A spray robot's forearm has a socket at the elbow and another at the wrist, and this part joins them. Both sockets are bored 49.5 mm. Their floors are 140 mm apart; measured from the elbow's floor, the first socket is 24 mm deep and the second begins at 118 mm. Pairs of 5 mm pins enter from outside, at 12 mm square to the elbow's axis and at 128 mm parallel to it. They must hold the two joints' axes in line with each other. The elbow can put 82 N m of bending into the part at its peak, and the offset wrist adds up to about 13 N m of twist. Three cables, up to 3 mm each, run inside.

Bending and twist together, with cables inside, call for a round tube. I use drawn 6061, 50 mm outside with a 3 mm wall, turned at both ends and anodised.

The ends are turned to 49.4 mm, which leaves 0.05 mm all round for adhesive in the sockets. Each turned length runs 1 mm past its socket, so the full diameter never touches the mouth. A lead-in at each end keeps the adhesive from being scraped off.

The weakest place is a turned end with its pin holes: 82,000 / 3,800 = about 22 MPa, far below yield. The wall is there for stiffness and for the pins to bear on.

The adhesive carries the load and the pins set the angle. Their holes are reamed through the tube in one jig, since any error between the two pairs would turn one joint against the other. The 44 mm bore leaves the cables ample room.

The part in build123d (millimetres):

```python
"""Forearm tube."""

from types import SimpleNamespace as Sizes
from build123d import *

LEAD_IN = 0.5
FOREARM = 240
FLANGE_T = 10
TUBE_PIN = (5, 10)
SOCKET_L, SOCKET_UNDER, TUBE_PLAY, TUBE_PIN_IN = 22, 0.5, 0.1, 12  # the tubes' ends are turned under their drawn size


def joint_sizes(**given):
    """One size of joint. z = 0 is the reducer's seat, the output looks to +z, and the housing's foot to -x."""
    s = Sizes(**given)
    s.input = s.face + 1 - s.length
    s.stack_z = s.input - 3.5
    s.plate = s.rear - 7
    s.foot = s.r + 1
    return s


SIZE_14 = joint_sizes(size=14, r=41, od=74, ft=7, pcd=64, n=8, m=3, body=54, depth=26, face=19, length=52.5, bore=14, shaft=18, out=45, out_pcd=34, out_n=8, out_m=3, in_d=27, in_pcd=20.5,
                      motor=50, stack=8, ends=4, gap=35, rotor=26, rim=1.6, rear=-52, bearing=(25, 37), brake=52, mid=32, off=33.5, foot_m=4, foot_l=60, rotor_l=45,
                      torque=7.8, peak=28, motor_torque=0.25, brake_torque=0.3, grams=(483, 142, 74, 40, 43, 33, 90))
SIZE_20 = joint_sizes(size=20, r=51, od=95, ft=8, pcd=84, n=12, m=3, body=74, depth=25.5, face=19, length=51.5, bore=21, shaft=26, out=62, out_pcd=46, out_n=8, out_m=4, in_d=34, in_pcd=27.5,
                      motor=70, stack=10, ends=5, gap=51, rotor=40, rim=2, rear=-56, bearing=(35, 47), brake=70, mid=32, off=43.5, foot_m=5, foot_l=70, rotor_l=50,
                      torque=40, peak=82, motor_torque=0.75, brake_torque=1, grams=(938, 276, 120, 89, 103, 72, 190))
FORE_ROOT = Sizes(joint=SIZE_20, next=SIZE_14, r=46, axis=51, half=31, reach=72, socket=48, tube=50, length=FOREARM)
CUT = Mode.SUBTRACT
ORIGIN = [(0, 0)]


def span(size, mid=0):
    return mid - size / 2, mid + size / 2


def boss(d, z, at=ORIGIN, on=Plane.XY, mode=Mode.ADD):
    with BuildSketch(on.offset(z[0])) as outline:
        with Locations(*at):
            Circle(d / 2)
    extrude(outline.sketch, z[1] - z[0], dir=on.z_dir, mode=mode)


def bore(d, z, at=ORIGIN, on=Plane.XY):
    boss(d, z, at, on, CUT)


def turned(*points, on=Plane.XY, mode=Mode.ADD):
    """Revolves the section (diameter, z) about z. A third number chamfers that corner."""
    section = []
    for k, (d, z, *cut) in enumerate(points):
        here = Vector(d / 2, z)
        others = [Vector(p[0] / 2, p[1]) for p in (points[k - 1], points[(k + 1) % len(points)])]
        section += [here + (other - here).normalized() * cut[0] for other in others] if cut else [here]
    with BuildSketch(Plane(on.origin, on.x_dir, -on.y_dir)) as outline:
        Polygon(*section, align=None)
    revolve(outline.sketch, Axis(on.origin, on.z_dir), mode=mode)


SIDE, END = Plane.XZ, Plane.YZ


def arm_tube_length(link):
    return link.length - link.next.foot - FLANGE_T - link.socket


link = FORE_ROOT

length, end, hole, root = arm_tube_length(link), link.tube - SOCKET_UNDER - TUBE_PLAY, link.tube - 6, link.reach - link.socket
with BuildPart() as tube:
    turned((hole, 0), (end, 0, LEAD_IN), (end, root + 1), (link.tube, root + 1), (link.tube, length - SOCKET_L - 1), (end, length - SOCKET_L - 1), (end, length, LEAD_IN), (hole, length))
    bore(TUBE_PIN[0] + 0.04, span(link.tube), [(0, root - TUBE_PIN_IN)], SIDE)
    bore(TUBE_PIN[0] + 0.04, span(link.tube), [(0, length - TUBE_PIN_IN)], END)

result = tube.part
```
